- Carries one ruby jewel that meters air into a bearing film about 10 µm thick.
- Datum: the bearing surface, on the hole's axis.
- Hole in the aluminium plate: 4 mm H7, reamed 4.5 mm deep, with a 3.9 mm passage behind it at 5 bar. No air may leak round the insert.
- Jewel: 1.2 mm diameter, 0.5 mm thick, 0.15 mm bore. It goes in from the film side after the plate has been lapped and washed. Its face must end 0.05 mm below the surface.
- The space over the jewel must stay under 0.1 mm³, or the film may hammer.
- The insert's face is lapped together with the plate.
- Clean dry air only.
- 7,200 a year.

At 7,200 a year this is a bar-lathe part: brass C360 cuts cleanly at these small bores and needs no coating in dry air. It is turned, drilled and parted off in one go.

- The outside is 4.027 mm, a u6 press fit in the H7 hole. The fit both holds and seals it.
- A length of 3.52 mm stays within the reamed depth, and a 0.3 mm chamfer starts it straight.
- The jewel's seat is 1.25 mm wide and 0.57 mm deep: jewel thickness plus the 0.05 mm sink and 0.02 mm of lapping stock. The space above the jewel is 0.06 mm³ once the face is lapped.
- Lapping takes the 0.02 mm off the face before the jewel goes in, which leaves the insert 3.5 mm long with a seat 0.55 mm deep. Without this stock it would come off the sink, and the jewel would end only 0.03 mm below the surface.
- The 0.8 mm bore leaves a shoulder that carries the jewel's rim over 0.2 mm. It has 28 times the orifice's area, so the jewel does the metering.
- Air pushes the jewel outward with 0.5 MPa × 0.5 mm² = 0.25 N, which a bond holds easily.

The part in OpenSCAD (millimetres):

```openscad
// Orifice insert.

$fn = 96;

JEWEL_T = 0.5;
JEWEL_SEAT = 1.25;
JEWEL_SINK = 0.05;  // air trapped in a wider pocket would make the film hammer
SEAT_D = 4;
INSERT_TIGHT = 0.027;
INSERT_L = 3.5;
INSERT_BORE = 0.8;
INSERT_LEAD = 0.3;
LAP_STOCK = 0.02;  // lapped off together with the plate, down to z = 0

eps = 0.01;

module insert() {
    r = (SEAT_D + INSERT_TIGHT) / 2;
    pocket = JEWEL_SINK + JEWEL_T;

    difference() {
        // body, with a lead-in chamfer at the bottom
        rotate_extrude()
            polygon([
                [0, -INSERT_L],
                [r - INSERT_LEAD, -INSERT_L],
                [r, -INSERT_L + INSERT_LEAD],
                [r, LAP_STOCK],
                [0, LAP_STOCK]
            ]);

        // bore
        translate([0, 0, -INSERT_L - eps])
            cylinder(d = INSERT_BORE, h = INSERT_L + 2 * eps);

        // jewel seat
        translate([0, 0, -pocket])
            cylinder(d = JEWEL_SEAT, h = pocket + LAP_STOCK + eps);
    }
}

insert();
```
